A flat-scanning lidar is screwed by its back to the back wall of a recess in a floor scrubber's nose, with its head hanging below its case, and needs shelter from spray without losing its infrared beam. The recess has side walls 194 mm apart at 34 mm below its roof, and 171 mm apart at the roof, where the corners are rounded to 8 mm. These widths are taken 54 mm forward of its back wall; toward that wall the sides and the roof close in by 1°. Measured forward from its back wall, the lidar's 42 mm head stands from 5 to 47 mm, its case reaches 49 mm, and the recess opens at 67 mm. The head's underside is 34 mm below the roof. At the back wall the recess's floor lies 41 mm below the roof, and it falls away forward to drain. Brushes throw water up from below. There is one on each of 200 machines a year.

Spray comes from the front and from underneath, so a flat pane would leave the head open below. I bend one sheet into an L: a front 39 mm high, and a floor that turns back 52 mm under the whole head.

The material is 2 mm acrylic that looks black but passes the lidar's infrared. It is laser cut flat and bent hot over a form, with a 4 mm outside radius. For 200 a year that needs no mould.

The front's inner face stands 4.5 mm ahead of the lidar's case, and the floor 3 mm below the head. The bend lies below the head, so the scan looks through flat sheet only.

The front's sides taper with the recess's walls, from 194 mm to 171 mm, so its edges can be glued to them. The floor's sides run straight and stand 0.4 to 2 mm clear of the walls. The floor stops 3.5 mm short of the back wall and stays above the sloping sill, so water that gets in can drain.

The part in build123d (millimetres):

```python
"""Slot visor. x points forward and z up, from the floor under the machine's rear axle.

The recess's back wall is at x = 1194.5, and its roof over the visor's front at z = 624.8; SLOT_ROOF_Z is the roof's outer face.
"""

from functools import cache
from math import cos, radians, sin, tan
from build123d import *

NOSE_X = 1262
WINDOWS = {"lamp": [(-49, 1150, 12), (-42, 1218, 14)], "camera": [(-73, 992, 16), (-75, 1102, 16)], "hatch": [(-122, 832, 20), (-76, 980, 16)],
           "dock": [(-49, 662, 11), (-57, 711, 11)], "slot": [(-120, 532, 11), (-88, 628, 11)]}
MAST_DEPTH = 70
BEZEL_WALL = 2.5
DRAFT = 1
PANE_T = 2
UP = (0, 0, 1)
FORE = (1, 0, 0)
KEEP = Mode.INTERSECT


def outline(corners, plane=Plane.XY, inset=0.0):
    """A polygon of (u, v) or (u, v, corner radius), on a plane."""
    with BuildSketch() as flat:
        Polygon(*[c[:2] for c in corners], align=None)
        for c in corners:
            if len(c) > 2 and c[2]:
                fillet(flat.vertices().sort_by_distance((*c[:2], 0))[0], c[2])
        if inset:
            offset(amount=-inset, kind=Kind.INTERSECTION)
    face = flat.face()
    return plane * (face if face.normal_at().Z > 0 else -face)


def both_sides(half, axis=0):
    """An outline from one half of it, mirrored in its first or second coordinate."""
    return [*half, *[tuple(-v if k == axis else v for k, v in enumerate(c)) for c in reversed(half)]]


def beside(way, by):
    """The corners of a line that runs parallel to another, to its left."""
    points = [Vector(*c[:2]) for c in way]
    runs = [(b - a).normalized() for a, b in zip(points, points[1:])]
    moved = []
    for corner, point, a, b in zip(way, points, runs[:1] + runs, runs + runs[-1:]):
        point = point + Vector(UP).cross(a + b) * (by / (1 + a.dot(b)))
        moved.append((point.X, point.Y, corner[2] - by * (1 if a.cross(b).Z > 0 else -1) if len(corner) > 2 else 0))
    return moved


def sheet_section(way, a, b, plane=Plane.XY):
    """The edge view of a bent sheet that lies between a and b to the left of a line."""
    return outline(beside(way, a) + beside(way, b)[::-1], plane)


def facet(point, yaw, lean):
    """A plane that faces right, is turned toward the front by yaw and tipped up by lean."""
    yaw, lean = radians(yaw), radians(lean)
    return Plane(point, x_dir=(cos(yaw), sin(yaw), 0), z_dir=(sin(yaw) * cos(lean), -cos(yaw) * cos(lean), sin(lean)))


CHIN = facet((NOSE_X, 0, 0), 90, 0)
MAST_LOW = CHIN.offset(-MAST_DEPTH)
SLOT_ROOF_Z = WINDOWS["slot"][1][1] - 0.5


def window(name, inset=0.0, x=0.0):
    return outline(both_sides(WINDOWS[name]), Plane.YZ.offset(x), inset)


@cache
def make_slot_visor():
    """Black to the eye, clear to the lidar's infrared. It covers the whole head, and turns back under it against the spray."""
    front, low, r = NOSE_X - 12, SLOT_ROOF_Z - 42, 4
    fit = window("slot", 0.5 + BEZEL_WALL + 14 * tan(radians(DRAFT)), NOSE_X - 80)
    half_width = round(split(fit, Plane.XY.offset(low + r + 1), mode=Mode.PRIVATE).bounding_box().max.Y - 0.3, 1)
    with BuildPart() as visor:
        extrude(sheet_section([(front, SLOT_ROOF_Z), (front, low, r), (MAST_LOW.origin.X + 6, low)], 0, -PANE_T, Plane.XZ), half_width, both=True)
        extrude(fit, 80, dir=FORE, mode=KEEP)
    return visor.part


result = make_slot_visor()
```
